Spare fuses should be at hand when a fitter opens a gate operator's electrics housing. Design something that keeps three of them there.

- Fuses: glass, 5 × 20 mm, with end caps up to 5.2 mm across. They are spares and carry no current.
- Place: a plastic floor 3 mm thick. It has two 3 mm holes, 19 mm apart, which open into a cable pocket about 90 mm deep.
- Room on the floor: 28 × 9 mm with rounded corners, centred between the holes, the long side along them.
- Fuses are pulled out with two fingers and must not shake loose while the gate runs.
- Dry, -20 to +50 °C.
- Quantity: 4,000 a year.

A soft TPE block does all the holding by itself, without clips or screws. It is a simple injection moulding with 0.6° draft.

The fuses stand upright in three blind holes of 5.05 mm, slightly tighter than their caps. Each hole is 7 mm deep, so it grips one cap and leaves 13 mm of fuse to take hold of. At 9.5 mm pitch there are 4.3 mm between neighbouring fuses. The block is 27.5 × 8.5 × 9 mm, which leaves 1.6 mm of wall beside the holes at the top.

Two pegs underneath, 3.4 mm thick, press into the floor's 3 mm holes. They are 3 mm long, as thick as the floor. Squeezed to 3 mm across, they lengthen to about 3 × (3.4 / 3)² = 3.85 mm. The extra 0.85 mm stands out into the pocket below, so they don't lift the block off the floor.

CAD program (FreeCAD, mm):

```python
"""Fuse holder."""

import math

import FreeCAD as App
import Part
from FreeCAD import Vector

SKIN_DRAFT = 0.6
HOLDER_H = 9
FUSE_PITCH = 9.5

CORNER_R = 3
half_x = 8.5 / 2
half_y = (2 * FUSE_PITCH + 8.5) / 2
inset = HOLDER_H * math.tan(math.radians(SKIN_DRAFT))

# centres of the corner cones
cx = half_x - CORNER_R
cy = half_y - CORNER_R

# drafted long sides
long_profile = Part.makePolygon([
    Vector(-half_x, -cy, 0),
    Vector(half_x, -cy, 0),
    Vector(half_x - inset, -cy, HOLDER_H),
    Vector(-half_x + inset, -cy, HOLDER_H),
    Vector(-half_x, -cy, 0),
])
long_body = Part.Face(long_profile).extrude(Vector(0, 2 * cy, 0))

# drafted short ends
end_profile = Part.makePolygon([
    Vector(-cx, -half_y, 0),
    Vector(-cx, half_y, 0),
    Vector(-cx, half_y - inset, HOLDER_H),
    Vector(-cx, -half_y + inset, HOLDER_H),
    Vector(-cx, -half_y, 0),
])
end_body = Part.Face(end_profile).extrude(Vector(2 * cx, 0, 0))

# drafted round corners, a quarter cone each
corners = []
for x, y, angle in [(cx, cy, 0), (-cx, cy, 90), (-cx, -cy, 180), (cx, -cy, 270)]:
    corner = Part.makeCone(
        CORNER_R, CORNER_R - inset, HOLDER_H, Vector(0, 0, 0), Vector(0, 0, 1), 90
    )
    corner.Placement = App.Placement(
        Vector(x, y, 0), App.Rotation(Vector(0, 0, 1), angle)
    )
    corners.append(corner)

holder = long_body.multiFuse([end_body] + corners).removeSplitter()

# each grips one cap of a 5 x 20 fuse
for k in (-1, 0, 1):
    holder = holder.cut(
        Part.makeCylinder(5.05 / 2, HOLDER_H - 2, Vector(0, k * FUSE_PITCH, 2))
    )

pegs = [
    Part.makeCylinder(3.4 / 2, 3, Vector(0, y, -3))
    for y in (-FUSE_PITCH, FUSE_PITCH)
]

result = holder.multiFuse(pegs).removeSplitter()
Part.show(result)
```
